Motor leads in a robot joint must pass round a spinning rotor from the winding in front to the electronics behind; this guard keeps them apart. Heights are from its seat on the shell's floor, radii from the motor's axis. The rotor, 52 in radius, occupies 4 to 23.5. The shell's wall is at radius 58.5. The front plate's face lies at 26.5, with two M2 threads at radius 55.8, 13.5° to each side of the middle. A collar on the plate, 53.5 in radius, comes down to 25, with a gap in the middle, 22 wide and open up to 30.3, for the leads and the guard's front edge. The floor has two 2.4 holes, 41.75 out and 12.5 to each side, and between them a slot where the leads come up. There are three leads of 1.55 and one of 1.2, which mustn't bend tighter than radius 5 and enter the winding at 27.1. The rotor is already in place when the guard goes on. The housing runs near 70 °C. 500 a year.

The guard is a clasp, open toward the axis, so it can be pushed over the rotor's rim from the side. With grooves on its outside and feet at right angles to them, it would need a mould with slides. At 500 a year it is printed from PA12 powder, which stands 70 °C.

Its inside stays 1 from the rotor's rear, 1.4 from its rim and 1.6 from its front. Each lead has a groove of its own, 2.2 wide at a pitch of 3.5, with 1 of wall left between lead and rotor. The grooves follow the leads' 5 mm bends, so nothing is kinked.

Two feet reach up to the front plate's face and take M2 screws from behind. These hold the guard while the leads are laid in plain sight, before the shell goes on. Two ears, 3 thick, lie on the shell's floor. They have 3 mm holes for threaded inserts, because screws from outside would soon strip printed threads.

CAD program (CadQuery, mm):

```python
"""Lead guard. A ribbed clasp round the rotor's rim, screwed to the front plate at its feet and to the shell's floor at its ears.

Z runs forward along the motor's axis, and the guard's seat on the shell's floor is at z = 16. The guard's middle lies on +x."""

import math
import cadquery as cq

Z_SHELL = 15
Z_PLATE = 42.5
Z_FACE = 50.5
BODY_D = 120
LEAD_IN = 0.5
M2_CLEAR = 2.4
Z_STACK = 25
STACK = 14
Z_STACK_TOP = Z_STACK + STACK
END_TURN = 2.2  # height of the winding over the stator's end: 0.15 of insulation, two nested layers of wire, 0.76 over the enamel, and 0.6 of bulge
PHASES = 3
SLEEVE_D = 3.8
Z_CHANNEL = 16
LEAD_SLOT_R = 41.75
LEAD_BEND = 5
LEAD_PITCH = 3.5
LEADS = PHASES + 1
LEAD_RUN_R = 55.4
GROOVE_W, GROOVE_DEPTH, GUARD_WALL = 2.2, 2, 1
GUARD_W, GUARD_TIP_R, GUARD_HOOD_R, GUARD_BACK_R, GUARD_EDGE, Z_GUARD_TOP = 18, 35, 48, 56.9, 1.5, 42.3
Z_LEAD_RUN, Z_GUARD_LEG = Z_CHANNEL + GROOVE_DEPTH / 2, Z_CHANNEL + GROOVE_DEPTH + GUARD_WALL
Z_COIL_TOP = Z_STACK_TOP + END_TURN
Z_JUMPER = Z_COIL_TOP + SLEEVE_D / 2
FOOT_INNER_R = 53.8
FOOT_OUTER_R = 57.9
FOOT_FROM = 8
FOOT_TO = 16.5
FOOT_SPREAD = 27
Z_FOOT = 36.5
GUARD_SCREW_R = 55.8
EAR_W = 6.5
EAR_SPREAD = 25
INSERT_D = 3


def polar(radius, angle):
    return radius * math.cos(math.radians(angle)), radius * math.sin(math.radians(angle))


guard_screws = [polar(GUARD_SCREW_R, side * FOOT_SPREAD / 2) for side in (-1, 1)]
ear_screws = [(LEAD_SLOT_R, side * EAR_SPREAD / 2) for side in (-1, 1)]

GUARD_SECTION = [
    (GUARD_TIP_R, Z_CHANNEL), (GUARD_BACK_R - GUARD_EDGE, Z_CHANNEL), (GUARD_BACK_R, Z_CHANNEL + GUARD_EDGE),
    (GUARD_BACK_R, Z_GUARD_TOP), (GUARD_HOOD_R, Z_GUARD_TOP), (GUARD_HOOD_R, Z_GUARD_LEG), (GUARD_TIP_R, Z_GUARD_LEG)]
FOOT_SECTION = [
    (FOOT_INNER_R, Z_FOOT), (FOOT_OUTER_R - LEAD_IN, Z_FOOT), (FOOT_OUTER_R, Z_FOOT + LEAD_IN),
    (FOOT_OUTER_R, Z_PLATE), (FOOT_INNER_R, Z_PLATE)]


def within_leads(inset):
    """What the leads run round, from the floor over the rotor's rim to the winding, less an inset."""
    return (
        cq.Workplane("XY", origin=(0, 0, (Z_LEAD_RUN + Z_JUMPER) / 2))
        .box(2 * (LEAD_RUN_R - inset), 2 * GUARD_W, Z_JUMPER - Z_LEAD_RUN - 2 * inset)
        .edges("|Y")
        .fillet(LEAD_BEND - inset)
    )


grooves = (
    cq.Workplane("XY", origin=(0, 0, Z_SHELL))
    .rarray(1, LEAD_PITCH, 1, LEADS)
    .box(BODY_D, GROOVE_W, Z_FACE - Z_SHELL, centered=(True, True, False))
    .cut(within_leads(GROOVE_DEPTH / 2))
)

guard = (
    cq.Workplane("XZ")
    .polyline(GUARD_SECTION)
    .close()
    .extrude(GUARD_W / 2, both=True)
    .cut(within_leads(GROOVE_DEPTH / 2 + GUARD_WALL))
)

foot = cq.Workplane("XZ").polyline(FOOT_SECTION).close().revolve(FOOT_TO - FOOT_FROM, (0, 0, 0), (0, 1, 0))
for start in (FOOT_FROM, -FOOT_TO):
    guard = guard.union(foot.rotate((0, 0, 0), (0, 0, 1), start))

ears = (
    cq.Workplane("XY", origin=(0, 0, Z_CHANNEL))
    .pushPoints([(LEAD_SLOT_R, 0)])
    .slot2D(EAR_SPREAD + EAR_W, EAR_W, 90)
    .pushPoints(ear_screws)
    .circle(INSERT_D / 2)
    .extrude(Z_GUARD_LEG - Z_CHANNEL)
)

screw_holes = (
    cq.Workplane("XY", origin=(0, 0, Z_FOOT))
    .pushPoints(guard_screws)
    .circle(M2_CLEAR / 2)
    .extrude(Z_PLATE - Z_FOOT)
)

result = guard.union(ears).cut(grooves).cut(screw_holes)
```
